- Closes one side of a sheet steel electrical box, yet leaves a way in to all the gear.
- The box's open side is 277 mm deep and 371 mm high inside. Datum: the middle of that opening; y toward the box's back, z up.
- The gear is fitted and wired through this side. It fills y = -74 to 104 and z = -138 to 129.
- A removable cover presses a foam seal, 20 mm wide, round the way in. Its four M5 screws are at y = ±80, z = ±154.
- The box's front is open between 34 mm lips at its top and bottom, which lie against a cabinet panel. Between the lips, the part's front edge stands 2 mm from that panel. A second foam strip, 13 mm wide, needs a flat seat there.
- Splashes and steam outside; no gaps to the box.
- 300 a year.

The piece is a shallow tray with a window, in 1.5 mm DC01, laser cut and folded. It is welded to the box along the back, top and bottom and at the front lips, corners included, and powder coated with it. Between the lips there is nothing to weld to, and the second strip closes the front.

Outside it measures 276.5 x 370.5 mm, which leaves 0.5 mm of play in the opening. It is set against the box's back for welding, so that the play and the lips' 1.5 mm make up the 2 mm to the panel. Flanges of 16 mm turn into the box on all four sides. They stiffen the rim, and the front one has 13 mm of flat beside its bend, just the seat that the strip needs.

The window is 216 x 288 mm. The gear reaches y = 104 and z = -138, so it passes with 4 and 6 mm to spare. The border round the window is at least 30 mm wide, so the 20 mm seal lies on flat sheet, clear of the bends. Four 6.4 mm holes in the seal's track take press-in M5 nuts, since nobody can hold loose nuts behind the frame.

The part in CadQuery (millimetres):

```python
"""Box frame. Here x is the brief's y, and y its z; the origin is the middle of the frame's outer face."""

import cadquery as cq

SHEET = 1.5
BOX_H = 374
BOX_D = 280
BOX_FLANGE, BOX_PLAY, BOX_WINDOW, SEAL_W = 16, 0.5, (216, 288), 20
CLINCH = {5: (6.4, 8.7, 2), 6: (8.7, 11, 4)}  # hole, body, height


def folded(width, length, depth, t):
    """A channel along y, its face at z = 0 and its flanges toward -z."""
    inside = (
        cq.Workplane("XY", origin=(0, 0, -depth))
        .box(width - 2 * t, length, depth - t, centered=(True, True, False))
        .edges("|Y and >Z")
        .fillet(t)
    )
    return (
        cq.Workplane("XY", origin=(0, 0, -depth))
        .box(width, length, depth, centered=(True, True, False))
        .edges("|Y and >Z")
        .fillet(2 * t)
        .cut(inside)
    )


def pan(w, h, t, depth):
    """A face at z = 0 with flanges toward -z."""
    corners = 4 * t
    sides = folded(w, h - corners, depth, t)
    ends = folded(h, w - corners, depth, t).rotate((0, 0, 0), (0, 0, 1), 90)
    return sides.union(ends)


def box_wall():
    """It is welded to the box wherever they meet, its corners too."""
    return pan(BOX_D - 2 * SHEET - BOX_PLAY, BOX_H - 2 * SHEET - BOX_PLAY, SHEET, BOX_FLANGE)


window = (
    cq.Workplane("XY", origin=(0, 0, -SHEET / 2))
    .box(*BOX_WINDOW, 2 * SHEET)
    .edges("|Z")
    .fillet(3)
)

frame = box_wall().cut(window)

result = (
    frame.copyWorkplane(cq.Workplane("XY"))
    .rarray(160, BOX_WINDOW[1] + SEAL_W, 2, 2)
    .hole(CLINCH[5][0])
)
```
